- End post of a drone's propeller guard. It joins one spoke, three curved bumper tubes and a straight brace.
- Datum: the post's axis, 290 mm from the rotor axis at 60° clockwise from the arm, seen from above. z is up from the arm's axis, x outward along the arm, y to its left.
- Spoke: 8 mm tube at z 7, leaving the post toward (−0.67, +0.74). Its end stops 5 mm from the post's axis.
- Bumpers: 4 mm tubes, square to the radius, at z −2, −44 and −86. They run past the post.
- Brace: 4 mm tube at z −92, along +y, its end about 4 mm beyond the post's axis.
- Between z −70 and −45 nothing may stand within 275 mm of the rotor axis.
- A wall knock puts up to 33 N, inward, on the lowest bumper.
- Outdoors. 160 a year.

Five tubes meet here in three directions, which would take many set-ups to machine. PA12 from powder gives all the sockets in one piece, with 0.3 mm on the diameter for glue.

The spoke's socket is 17 mm deep and ends in a stop, which sets the guard's radius. The bumpers pass through eyes 16 mm long, so they can be threaded in from one end. The brace has a through socket at the foot.

The spoke holds the post only at its top, so a knock on the lowest bumper bends it. An 8 mm post alone would see 33 × 78 = 2,600 N mm on 50 mm³ near the top, or 51 MPa, more than printed nylon bears. A 4 mm rib, reaching 12 mm outward near the top, brings the worst place to some 15 MPa. The rib's inward part lies only above z −40, out of the blades' way.

CAD program (FreeCAD, mm):

```python
"""Right upright."""

import FreeCAD as App
import Part
from FreeCAD import Vector

BOND = 0.3  # glue gap on the diameter of a sintered socket
GUARD_R, GUARD_HALF, SPOKE_Z = 290, 60, 7
ARC_D = 4
ARC_LEVELS = (-2, -44, -86)
POST_D, POST_FOOT, POST_SOCKET_L, BRACE_D, BRACE_Z = 8, -96, 22, 4, -92
POST_RIB, POST_RIB_T = 12, 4  # sintered nylon needs this rib to bear a knock
SIDE_SPOKE_D = 8
SPOKE_STOP = 5
SIDE_SPOKE_ROOT = (-66, 17)
SIDE_POST = App.Rotation(Vector(0, 0, 1), GUARD_HALF).multVec(Vector(GUARD_R, 0, SPOKE_Z))
SIDE_SPOKE = SIDE_POST - Vector(*SIDE_SPOKE_ROOT, SPOKE_Z)


def rod(a, b, d):
    way = b - a
    return Part.makeCylinder(d / 2, way.Length, a, way)


def upright(bearing, inward, spoke_d):
    """A guard's upright that stands at this bearing from the rotor, with eyes for the arcs and a socket toward its spoke."""
    turn = App.Rotation(Vector(0, 0, 1), bearing)
    top, tangent = Vector(0, 0, SPOKE_Z), turn.multVec(Vector(0, 8, 0))
    post = Part.makeCylinder(POST_D / 2, SPOKE_Z - POST_FOOT, Vector(0, 0, POST_FOOT))

    # backs the post against a knock on the arcs
    outline = [(0, POST_FOOT + 4), (POST_D / 2 - 1, POST_FOOT + 4), (POST_RIB, ARC_LEVELS[0] - 6), (POST_RIB, SPOKE_Z - 2), (POST_D / 2, SPOKE_Z + 4),
               (-POST_RIB, SPOKE_Z), (-POST_RIB, SPOKE_Z - 6), (0, -40)]
    points = [turn.multVec(Vector(x, -POST_RIB_T / 2, z)) for x, z in outline]
    rib = Part.Face(Part.makePolygon(points + points[:1])).extrude(turn.multVec(Vector(0, POST_RIB_T, 0)))

    post = post.fuse(rib).removeSplitter()
    post = post.fuse(rod(top - inward * 5, top + inward * POST_SOCKET_L, spoke_d + 5)).removeSplitter()
    for z in ARC_LEVELS:
        eye = Vector(0, 0, z)
        post = post.fuse(rod(eye - tangent, eye + tangent, ARC_D + 3.5)).removeSplitter()
        post = post.cut(rod(eye - tangent * 2, eye + tangent * 2, ARC_D + BOND))
    return post.cut(rod(top + inward * SPOKE_STOP, top + inward * POST_SOCKET_L, spoke_d + BOND))


def make_left_upright():
    inward = (SIDE_SPOKE * -1).normalize()
    post = upright(GUARD_HALF, inward, SIDE_SPOKE_D)
    post = post.fuse(rod(Vector(0, POST_D / 2 + 1, BRACE_Z), Vector(0, -16, BRACE_Z), BRACE_D + 3)).removeSplitter()
    post = post.cut(rod(Vector(0, POST_D, BRACE_Z), Vector(0, -16, BRACE_Z), BRACE_D + BOND))
    return post.removeSplitter()


left = make_left_upright()

result = left.mirror(Vector(0, 0, 0), Vector(0, 1, 0))
Part.show(result)
```
